Please design the upright at each end of a gantry's front beam. It holds up a horizontal arm with a hydraulic buffer on its tip, which stops a carriage that overruns along the beam.

Take the top edge of the beam's end face as datum, at the middle of its width. The beam is 400 × 400 mm and closed by an end plate of 392 × 392 mm. The arm is a box 200 mm wide and 160 mm high. Its underside is 345 mm above the datum, its centre line 75 mm toward the front, and its outer end 200 mm beyond the end plate. The buffer pushes outward along the arm's axis, 425 mm above the datum, with up to 155 kN. This happens rarely. Indoors, in a dry hall. Four a year.

155 kN at 425 mm bends the post with 66 kN m where it leaves the beam. A square hollow section of 200 × 200 × 10 mm in S355 has about 434 cm³ there, its rounded corners counted, which gives about 152 MPa. S355 takes that with a good margin.

The 200 mm width also matches the arm above, so the arm's full width sits on the post, and it stays inside the end plate with the 75 mm offset.

I run the post down the whole height of the beam. The overturning moment then goes into the end plate over 400 mm, as a pull near the top and a push near the bottom, and the side welds are long. With 345 mm above the beam the length is 745 mm.

Both ends are sawn square, with no holes, so the post is one cut from stock.

The model, in FreeCAD:

```python
"""Front post, drawn lying along x.

The origin is in the middle of its foot, level with the beam's underside and 400 mm below the brief's datum; +x is up.
"""

import FreeCAD as App
import Part
from FreeCAD import Vector

PLINTH_H = 110
BED_T = 40
BED_Z = PLINTH_H + BED_T
BLOCK_H = 70
SHOE_T = 25  # plates that stand on the guide blocks
SHOE_Z = BED_Z + BLOCK_H
SPINE_Z = SHOE_Z + SHOE_T
SPINE_H = 300
BEAM_Z = SPINE_Z + SPINE_H
POST = 200
WALL = 10
ARM_H = 160
ARM_Z = 1370
LENGTH = ARM_Z - ARM_H / 2 - BEAM_Z


def rounded_bar(width, radius):
    """A solid square bar along x, its long edges rounded."""
    box = Part.makeBox(LENGTH, width, width, Vector(0, -width / 2, -width / 2))
    long_edges = [e for e in box.Edges if abs(e.CenterOfMass.x - LENGTH / 2) < 0.001]
    return box.makeFillet(radius, long_edges)


tube = rounded_bar(POST, 2 * WALL).cut(rounded_bar(POST - 2 * WALL, WALL))

result = tube
Part.show(result)
```
